- **What it does:** forms one upright side of a small glazed lantern door; the door has a left and a right one.
- **Datum:** the flat wall that the door closes against, and the wall's corner line. The stile runs parallel to that line, which leans 6.2 degrees from the door's centre line.
- **Rails:** two 0.6 mm cross strips, front faces 4.4 mm off the wall, ends 2.9 mm in from the corner, outer edges 113 mm apart.
- **Glass:** 2.5 mm thick, front face 3.8 mm off the wall, edge about 3.1 mm in from the corner.
- **Cover:** hide the doorway's edge, 6.7 mm in from the corner.
- **Room:** stay at least 1 mm inside the corner line, clear of a hinge.
- **Front:** carries 15 mm long hinge leaves or 13 mm long bolt guides.
- **Load:** 3.4 N, a 70 g door in a 5 g knock.
- **Quantity:** 40,000 a year.

An angle section does all the jobs here. Its 6 mm face starts 1.5 mm in from the corner, ends at 7.5 mm and so covers the doorway's edge. It laps each rail by 4.6 mm, which gives room for a spot weld. Its flange runs back 5.2 mm to the wall, where it stops the door and closes the side of the glass.

The sheet is 0.8 mm DC01 with a 0.6 mm inside bend. The flange's inner face is 2.3 mm from the corner, which leaves the glass about 0.8 mm at its edge.

The ends are cut square, not to the door's slope. Turned end for end, the same piece then fits left or right, and one progressive die makes all 40,000. The price is a small step at the door's corners.

The part in FreeCAD (millimetres):

```python
"""Stile."""

import math

import FreeCAD as App
import Part
from FreeCAD import Vector

T, FRAME_T = 0.6, 0.8  # sheet of the shell, and of the posts, stiles and door fittings
R = 0.6  # least inside bend radius
GLASS_T = 2.5
GLASS_ROOM = GLASS_T + 0.3
DOOR_INSET = 1.5
STILE_W = 6
DOOR_V = {-1: 1, 1: 114}  # bottom and top edge
DOOR_PROUD = FRAME_T + T + GLASS_ROOM + T + 0.4  # stile, rail, glass, the rail's tab folded behind the glass, and clearance

length = DOOR_V[1] - DOOR_V[-1]
outer_r = R + FRAME_T
face_w = STILE_W - outer_r  # flat lengths on either side of the bend
side_h = DOOR_PROUD - outer_r

bend = Vector(-length / 2, -DOOR_INSET - outer_r, side_h)  # centre of the bend
diagonal = Vector(0, math.sqrt(0.5), math.sqrt(0.5))

p1 = bend + Vector(0, -face_w, outer_r)
p2 = bend + Vector(0, 0, outer_r)
p3 = bend + Vector(0, outer_r, 0)
p4 = bend + Vector(0, outer_r, -side_h)
p5 = bend + Vector(0, R, -side_h)
p6 = bend + Vector(0, R, 0)
p7 = bend + Vector(0, 0, R)
p8 = bend + Vector(0, -face_w, R)

profile = Part.Wire([
    Part.makeLine(p1, p2),
    Part.Arc(p2, bend + diagonal * outer_r, p3).toShape(),
    Part.makeLine(p3, p4),
    Part.makeLine(p4, p5),
    Part.makeLine(p5, p6),
    Part.Arc(p6, bend + diagonal * R, p7).toShape(),
    Part.makeLine(p7, p8),
    Part.makeLine(p8, p1),
])

result = Part.Face(profile).extrude(Vector(length, 0, 0))
Part.show(result)
```
